On top of a robot's base a hollow post leads a 24 mm bundle of cables and air tubes up into a flexible conduit, and the bundle must be tied to it at the lower end. It screws into an M32 x 1.5 thread through a 22 mm deck, below which there is a space 48 mm wide; measured from the deck's top, the conduit's fitting, with a 44 mm foot and an M32 x 1.5 stub 11 mm long, must sit above the swinging arm, whose top passes at 62 mm and whose side comes within 31 mm of the post's axis. The conduit pulls at the fitting by some 50 N, up to 130 mm above the deck, as the arm swings, indoors, and 500 posts are needed a year.

This is a round part with threads at both ends, so it is turned from 6061 bar and anodised black. A 25 mm bore passes the bundle.

The post is 63 mm high, which puts the fitting just above the arm. Its shaft is 39 mm across. The head is wider, since the fitting's 44 mm foot would overhang the shaft, and has a thread 13 mm deep; at 58 mm it stays inside the 31 mm radius. 50 N at 130 mm makes a moment of only 6.5 N m at the deck.

Below the thread the tail goes on to 33 mm under the seat. It is 29.6 mm across, so it passes the M32 thread's core. Half of its last 11 mm is milled away, and the remaining half tube has a 5 mm groove: a cable tie there draws the bundle against the metal. The bore's lower edge is chamfered where the lines enter, but only on the half tube. The milling alone would leave sharp edges beside the bundle, which can chafe the lines as the arm swings: the bore's edge on the open side, 22 mm under the seat, and the half tube's two long edges. So these are chamfered by 0.5 mm as well, and all the milled edges are brushed smooth before the post is anodised.

The model, in CadQuery:

```python
"""Conduit post. Screwed into the base with thread lock. Half of its tail is cut away, so that a tie draws the harness against the other half."""

import cadquery as cq

POST_D = 39
POST_COLLAR_D = 58
POST_H = 63
POST_THREAD = 32
POST_PITCH = 1.5
CABLE_WAY = 25
POST_TAIL, RELIEF, POST_SOCKET = 18, (1.2, 2.5), (13, 17, 20)  # its stud, the relief's depth and width, and the depths of thread, core and cone
SADDLE_D, SADDLE_END, SADDLE_H, SADDLE_TIE, TIE_GROOVE = 29.6, -33, 11, -28, (5, 0.8)  # the half tube under the stud that the harness is tied to
SADDLE_EDGE = 0.5  # chamfer on the milled edges beside the harness; brushed smooth before anodising


def bevelled(points):
    """Corners (r, z) of a half section; a third number chamfers that corner."""
    corners = []
    for before, corner, after in zip(points[-1:] + points, points, points[1:] + points):
        here = cq.Vector(*corner[:2])
        ends = [here + (cq.Vector(*p[:2]) - here).normalized() * corner[2] for p in (before, after)] if len(corner) > 2 else [here]
        corners += [(round(p.x, 4), round(p.y, 4)) for p in ends]
    return corners


POST_SECTION = [(CABLE_WAY / 2, SADDLE_END, 0.8), (SADDLE_D / 2, SADDLE_END, 0.4),
                *[(SADDLE_D / 2 - deep * TIE_GROOVE[1], SADDLE_TIE + side * TIE_GROOVE[0] / 2) for deep, side in ((0, -1), (1, -1), (1, 1), (0, 1))],
                (SADDLE_D / 2, -POST_TAIL), (POST_THREAD / 2, (POST_THREAD - SADDLE_D) / 2 - POST_TAIL), (POST_THREAD / 2, -sum(RELIEF)), (POST_THREAD / 2 - RELIEF[0], -RELIEF[1]), (POST_THREAD / 2 - RELIEF[0], 0),
                (POST_D / 2, 0, 0.4), (POST_D / 2, POST_H - 20), (POST_COLLAR_D / 2, POST_H - 11), (POST_COLLAR_D / 2, POST_H, 2), (POST_THREAD / 2, POST_H), (POST_THREAD / 2, POST_H - POST_SOCKET[0]),
                ((POST_THREAD - POST_PITCH) / 2, POST_H - POST_SOCKET[0]), ((POST_THREAD - POST_PITCH) / 2, POST_H - POST_SOCKET[1]), (CABLE_WAY / 2, POST_H - POST_SOCKET[2])]

# its sloping sides chamfer the bore's edge on the open side and the half tube's long edges
reach = CABLE_WAY / 2 + SADDLE_EDGE
cone = cq.Solid.makeCone(reach + SADDLE_H + 1, reach - 1, SADDLE_H + 2, pnt=cq.Vector(0, 0, SADDLE_END - 1))
cutter = (
    cq.Workplane("XY", origin=(0, 0, SADDLE_END - 2))
    .polyline([(-reach - POST_D, -POST_D), (reach + POST_D, -POST_D), (reach - 1, 1), (1 - reach, 1)])
    .close()
    .extrude(SADDLE_H + 4)
    .intersect(cq.Workplane(obj=cone))
)

open_side = cq.Workplane("XY", origin=(0, -POST_D / 2, SADDLE_END)).box(POST_D, POST_D, SADDLE_H, centered=(True, True, False))

post = (
    cq.Workplane("XZ")
    .polyline(bevelled(POST_SECTION))
    .close()
    .revolve(360, (0, 0), (0, 1))
    .cut(open_side)
    .cut(cutter)
)

result = post
```
